A vacuum pump stands on four rubber mounts on a 3 mm steel deck. Over each mount, a steel strap stops the pump when the truck brakes or corners. We need the piece between the deck and these two.

Dimensions are from the mount's axis.

- The mount is 40 mm across and has an M8 stud 23 mm long. Its seat lies 6 mm above the deck, which has an 11 mm hole for the stud.
- The strap is 36 mm wide and 4 mm thick. Its feet lie on the same seat, from 39 to 62 mm in front of and behind the axis, each with an M6 screw at 52 mm. The deck has 8 mm holes there.
- The pump pushes the strap sideways with 590 N, 43 mm above the seat.
- The deck is flat for only 21 mm outboard of the axis.
- Nobody can hold a nut under the deck.
- Yearly need: 4,000.

The deck is too thin to hold these threads: 3 mm gives an M8 stud 2.4 turns. A 6 mm plate of S235, welded on top, fills the height to the seat and gives the M8 almost five turns and each M6 six.

The sideways push tips the strap over the edge of its feet, 18 mm from the screws. That pulls each screw with 590 N x 43 mm / 18 mm / 2 = 705 N, so the strap needs real threads as well. With all three in one plate, no nut is needed below.

The plate is 124 mm long, so the strap's feet lie on it to their ends. It is 40 mm wide, as wide as the mount, which keeps its outer edge on the flat of the deck.

It is laser-cut, tapped and tumbled, then welded to the deck and coated with it.

The model, in FreeCAD:

```python
"""Mount pad."""

import FreeCAD as App
import Part
from FreeCAD import Vector

MOUNT_PAD = (40, 124, 5)
MOUNT_PAD_H = 6
SNUBBER_SCREW_Y = 52
SIDES = (-1, 1)


def rounded_box(width, depth, radius, height):
    """A box centred on the z axis, standing on z = 0, with rounded upright edges."""
    box = Part.makeBox(width, depth, height, Vector(-width / 2, -depth / 2, 0))
    upright = [e for e in box.Edges if e.BoundBox.ZLength > height / 2]
    return box.makeFillet(radius, upright)


SNUBBER_HOLES = [(0, side * SNUBBER_SCREW_Y) for side in SIDES]
RUBBER_BUFFER_THREAD = 8  # thread, major diameter

pad = rounded_box(*MOUNT_PAD, MOUNT_PAD_H)
holes = [Part.makeCylinder(RUBBER_BUFFER_THREAD / 2, MOUNT_PAD_H)]
holes += [Part.makeCylinder(6 / 2, MOUNT_PAD_H, Vector(x, y, 0)) for x, y in SNUBBER_HOLES]

result = pad.cut(holes)
Part.show(result)
```
